A two-wheeled buggy has nothing but its wheels to stand on, so its outermost side plates must also stop it tipping forward or back. It weighs up to 260 g, most of it on the wheels, and slides on paper and table tops.

Measure from the wheel axis, y rearward, z up; the table is at z = -33.75. A 67.5 mm tyre turns about 3 mm outside the plate. The servo's collar comes through: 11.6 mm across, with a 5.6 mm lobe centred 6.6 mm below it. Floor tabs of 8 x 3 mm arrive at y = ±15, and M3 screws at y = -30.7 and 30, all at z = -18.7.

A green panel lies flat against the inner face, down to z = -27.4, and some of it should be seen with the wheel on. Hands squeeze the plate with 30 N near its top, where props stand behind the panel up to z = 16. Yearly need: 8,000.

Two low corners, one ahead and one behind, do the work of a castor. I put them at z = -31.8, which leaves 1.95 mm under a level chassis: enough to keep the wheels loaded, with only a few degrees of rocking. They are rounded to R4 so that they slide over paper edges, and the edge between them is notched up to z = -27.4, level with the green panel.

The plate is white 3 mm acrylic, laser-cut. Two L-shaped windows, 3.3 mm wide, show the green panel. They end on a 35.5 mm radius, just outside the 33.75 mm tyre, since the tyre would hide what lies just inside it.

The collar's opening has 0.5 mm clearance all round, so the plate never bears on the servo. Slots of 8.25 x 3.35 mm take the floor tabs, and 3.4 mm holes the screws. Against the squeeze, this plate and the panel bend together above the props.

CAD program (build123d, mm):

```python
"""Outer plate, drawn flat from the wheel axis: x here is the brief's y, to the rear; y here is its z, up; the thickness runs along z."""

import math
from build123d import *

SHEET = 3
PLAY = 0.25  # of a tab along its slot
SHEET_PLAY = 0.35  # across a slot: extruded sheet is up to 8 % thick, and the cut strays by 0.1
RELIEF_D = 0.8  # in the corners of slots, against cracks
M3_HOLE = 3.4
ARCH_R = 38
EDGE_LEAN = 12  # of the front and the rear edge
TOP_SLOPE = 8
TAIL = 38.5  # from the axle to the rear edge
TAIL_R, SKID_R = 10, 4
SKID_DEPTH, GREEN_DEPTH = 31.8, 27.4
NOTCH_HALF, NOTCH_FLANK = 14, 4  # between the skids
WINDOW_WIDTH, WINDOW_END_R = 3.3, 35.5  # the L-shaped windows end on a circle round the axle
WINDOW_FRONT, WINDOW_BOTTOM, WINDOW_TOP, WINDOW_REAR = 5, 4.5, 4, 4.7  # borders
WINDOW_FRONT_R, WINDOW_REAR_R = (1, 0.6), (5.5, 2.2)  # outer and inner corner
FLOOR_TOP = -17.2
TIE_Y = (-30.7, 30)  # side screws
TIE_Z = FLOOR_TOP - SHEET / 2
SIDE_TAB_Y, SIDE_TAB = (-15, 15), 8  # the floor's tabs through the green and the outer plate
COLLAR_D = 11.6
LOBE_D = 5.6
LOBE_AT = 6.6
SERVO_ROOM = 1


def polar(r, angle):
    return r * math.cos(math.radians(angle)), r * math.sin(math.radians(angle))


def meet(a, b):
    """Where two straight edges cross; each is (direction of its normal, distance from the axle)."""
    (ax, ay), (bx, by) = polar(1, a[0]), polar(1, b[0])
    det = ax * by - ay * bx
    return (a[1] * by - b[1] * ay) / det, (ax * b[1] - bx * a[1]) / det


def inset(edge, by):
    return edge[0], edge[1] - by


def level(z):
    return 270, -z


FRONT_EDGE, TOP_EDGE, REAR_EDGE = (180 - EDGE_LEAN, ARCH_R), (90 - TOP_SLOPE, ARCH_R), (-EDGE_LEAN, TAIL)


def outline(*corners):
    """A polygon from (point, corner radius) pairs."""
    with BuildSketch(mode=Mode.PRIVATE) as shape:
        with BuildLine():
            Polyline(*[point for point, _ in corners], close=True)
        make_face()
        for point, radius in corners:
            if radius:
                fillet(shape.vertices().sort_by_distance((*point, 0))[0], radius)
    face = shape.sketch.face()
    return face if face.normal_at().Z > 0 else -face


def tab_slot(length, width=SHEET):
    """The slot for a tab of that size, with play and relieved corners."""
    with BuildSketch(mode=Mode.PRIVATE) as slot:
        Rectangle(length + PLAY, width + SHEET_PLAY)
        with GridLocations(length + PLAY - RELIEF_D / 2, width + SHEET_PLAY - RELIEF_D / 2, 2, 2):
            Circle(RELIEF_D / 2)
    return slot.sketch


def servo_nose():
    """The opening for a servo's collar and the lobe below it."""
    with BuildSketch(mode=Mode.PRIVATE) as opening:
        Circle((COLLAR_D + SERVO_ROOM) / 2)
        with Locations((0, -LOBE_AT)):
            Circle((LOBE_D + SERVO_ROOM) / 2)
    return opening.sketch


def window(a, b, radii):
    """An L-shaped window along the edges a and b, ending on the circle round the axle."""
    with BuildSketch(mode=Mode.PRIVATE) as opening:
        for by, radius, mode in ((0, radii[0], Mode.ADD), (WINDOW_WIDTH, radii[1], Mode.SUBTRACT)):
            p, q = inset(a, by), inset(b, by)
            add(outline((meet(p, q), radius), (polar(p[1], p[0]), 0), ((0, 0), 0), (polar(q[1], q[0]), 0)), mode=mode)
        Circle(WINDOW_END_R, mode=Mode.SUBTRACT)
    return opening.sketch


def arch(depth):
    """The corners that the outer and the green plate share, from the rear foot over the top to the front foot."""
    foot = level(-depth)
    return [(meet(foot, REAR_EDGE), SKID_R), (meet(REAR_EDGE, TOP_EDGE), TAIL_R), (meet(TOP_EDGE, FRONT_EDGE), ARCH_R), (meet(FRONT_EDGE, foot), SKID_R)]


notch = [((-NOTCH_HALF - NOTCH_FLANK, -SKID_DEPTH), 2), ((-NOTCH_HALF, -GREEN_DEPTH), 2), ((NOTCH_HALF, -GREEN_DEPTH), 2), ((NOTCH_HALF + NOTCH_FLANK, -SKID_DEPTH), 2)]
with BuildPart() as plate:
    with BuildSketch():
        add(outline(*arch(SKID_DEPTH), *notch))
        add(window(inset(FRONT_EDGE, WINDOW_FRONT), level(WINDOW_BOTTOM - SKID_DEPTH), WINDOW_FRONT_R), mode=Mode.SUBTRACT)
        add(window(inset(REAR_EDGE, WINDOW_REAR), inset(TOP_EDGE, WINDOW_TOP), WINDOW_REAR_R), mode=Mode.SUBTRACT)
        add(servo_nose(), mode=Mode.SUBTRACT)
        with Locations(*[(y, TIE_Z) for y in TIE_Y]):
            Circle(M3_HOLE / 2, mode=Mode.SUBTRACT)
        with Locations(*[(y, TIE_Z) for y in SIDE_TAB_Y]):
            add(tab_slot(SIDE_TAB), mode=Mode.SUBTRACT)
    extrude(amount=SHEET)

result = plate.part
```
